A small servo drive turns the work tables of a paint carousel from below, and this stand holds it over the machine's steel floor plate. Take the drive's vertical axis and the floor plate's top as datum. The drive's mounting face looks up at 165.9 mm, with a 38 mm nose rising through the stand and four M6 threads on a 72 mm circle, two in line with the motor and two across it. Below that face the drive is 72 mm deep, and its 60 mm square motor lies level, ending 197 mm from the axis toward the carousel's middle.

On top, 79 mm from the axis on the motor's side, stands a cam with two M6 threads 40 mm either side of the centre line. The floor plate has M8 threads at ±40 mm along the motor and ±171 mm across it. The fitter must be able to shift everything 3 mm either way along the motor. Peak torque is 40 N m, in paint mist; we need 50 a year.

The drive hangs under a raised face and its motor sticks out level, so the stand is a bridge with open ends. One laser-cut strip of 4.76 mm S235, bent four times, does it without a weld, and is then painted.

The strip is 180 mm wide, which brings the cam's screws onto the top, 11 mm from its edge. The legs stand 270 mm apart outside, well clear of the motor. The feet turn outward, so the M8 screws sit 36 mm beyond the legs, where a key reaches them.

Torque hardly matters: 40 N m over four screws at 176 mm is 57 N each. The floor holes are slots with 6 mm between their end centres, which gives the 3 mm either way and moves drive and cam together. The nose has a 38.6 mm hole. Total height is 170.7 mm, the mounting face plus the sheet.

CAD program (build123d, mm):

```python
"""Drive stand.

Drawn upside down: the origin is on the drive's axis in the top's outer face, 170.7 above the floor plate.
Z points down to the floor, and X along the motor.
"""

from collections import namedtuple
from build123d import *

Steps = namedtuple("Steps", "start outside inside edge", defaults=((), 0.5))  # a turned shape: (diameter, up to z) from start on
Fold = namedtuple("Fold", "plane t path")  # a bent sheet: lengths of flats and (inner radius, angle) of bends
Key = namedtuple("Key", "width height length depth")  # DIN 6885 A, and its depth in the shaft
Spline = namedtuple("Spline", "d module teeth length")  # DIN 5480
Drive = namedtuple("Drive", "name shaft key spline flange plate nose pilot pilot_height circle bolt box depth face frame spigot motor_circle "
                            "motor_bolt motor_shaft motor_key motor_length clutch clutch_bore clutch_height clutch_circle clutch_bolt")
PLATE = 4.76
THICK = 9.53
CLEAR = {3: 3.4, 4: 4.5, 5: 5.5, 6: 6.6, 8: 9, 10: 11, 12: 13.5, 16: 18}
SMALL_KEY = Key(5, 5, 20, 3)
SMALL = Drive("Small", shaft=15, key=SMALL_KEY, spline=Spline(30, 1.25, 22, 12), flange=86, plate=10, nose=38, pilot=42, pilot_height=2, circle=72, bolt=6,
              box=72, depth=62, face=85, frame=60, spigot=50, motor_circle=70, motor_bolt=5, motor_shaft=14, motor_key=SMALL_KEY,
              motor_length=112, clutch=68, clutch_bore=14, clutch_height=33, clutch_circle=59, clutch_bolt=4)
SMALL_NOSE = 84
HUB_TOP = 420
DISC_D = 136
DISC_THICKNESS = 12
DISC_BORE = 15.02
INDEX_DISC = Steps(0, [(DISC_D, DISC_THICKNESS), (26, 24), (18.6, 25.5)], [(DISC_BORE, 25.5)])
FORK_D = 132
FORK_PIN = 7
FORK_PIN_AT = -SMALL_NOSE - 8
FORK_GAP = 3
FORK_BOLT_LENGTH = 10
FORK_HUB = Steps(0, [(26, 14), (104, 14 + FORK_BOLT_LENGTH - 0.2)], [(15.02, 14 + FORK_BOLT_LENGTH - 0.2)])
DRIVE_FORK = Steps(0, [(FORK_D, 28)])
ROOT_DISC = -SMALL_NOSE - INDEX_DISC.outside[-1][1]
LOCK_OFFSET = 78
RAMP_AT = LOCK_OFFSET + 1
RAMP_SCREWS = (-40, 40)
STAND_WIDTH = 270
STAND_LENGTH = 180
STAND_FOOT = 50
STAND_HEIGHT = HUB_TOP + PLATE + ROOT_DISC - FORK_GAP - DRIVE_FORK.outside[-1][1] - FORK_HUB.outside[-1][1] + FORK_PIN + FORK_PIN_AT + PLATE - THICK
STAND_SCREWS = [(x, s * (STAND_WIDTH / 2 + 36)) for x in (-40, 40) for s in (-1, 1)]
TENSION_TRAVEL = 6


def polar(radius, angle):
    return Vector(radius, 0).rotate(Axis.Z, angle)


def circle_of(diameter, count, start=45, z=0):
    return [Pos(polar(diameter / 2, start + 360 * k / count)) * Pos(0, 0, z) for k in range(count)]


def through(d, *places):
    with Locations(*places):
        Hole(d / 2)


def fold_step(fold, step, share=1):
    """The move along one flat or bend of a sheet's underside."""
    if not isinstance(step, tuple):
        return Pos(step * share, 0)
    radius, angle = step
    centre = radius + fold.t if angle > 0 else -radius
    return Pos(0, centre) * Rot(0, 0, angle * share) * Pos(0, -centre)


def fold_section(fold):
    here, edges = Location(), [Edge.make_line((0, 0), (0, fold.t))]
    for step in fold.path:
        for level in (0, fold.t):
            a, b, c = ((here * fold_step(fold, step, share) * Pos(0, level)).position for share in (0, 0.5, 1))
            edges.append(Edge.make_three_point_arc(a, b, c) if isinstance(step, tuple) else Edge.make_line(a, c))
        here *= fold_step(fold, step)
    edges.append(Edge.make_line(here.position, (here * Pos(0, fold.t)).position))
    return Plane(fold.plane.origin, fold.plane.x_dir, -fold.plane.y_dir) * Face(Wire.combine(edges)[0])


STAND_LEG, STAND_TOP = (side - 2 * (6 + PLATE) for side in (STAND_HEIGHT, STAND_WIDTH))
STAND = Fold(Plane((0, -STAND_WIDTH / 2 - 6 - STAND_FOOT, STAND_HEIGHT - PLATE), (0, 1, 0), (0, 0, 1)), PLATE,
             [STAND_FOOT, (6, -90), STAND_LEG, (6, 90), STAND_TOP, (6, 90), STAND_LEG, (6, -90), STAND_FOOT])

with BuildPart() as stand:
    extrude(fold_section(STAND), amount=STAND_LENGTH / 2, both=True)
    through(SMALL.nose + 0.6, (0, 0))
    through(CLEAR[SMALL.bolt], *circle_of(SMALL.circle, 4, 0))
    through(CLEAR[6], *((RAMP_AT, y) for y in RAMP_SCREWS))
    with BuildSketch():  # the slots let drive and cam shift 3 mm either way along the motor
        with Locations(*STAND_SCREWS):
            SlotCenterToCenter(TENSION_TRAVEL, CLEAR[8])
    extrude(amount=STAND_HEIGHT, mode=Mode.SUBTRACT)

result = stand.part
```
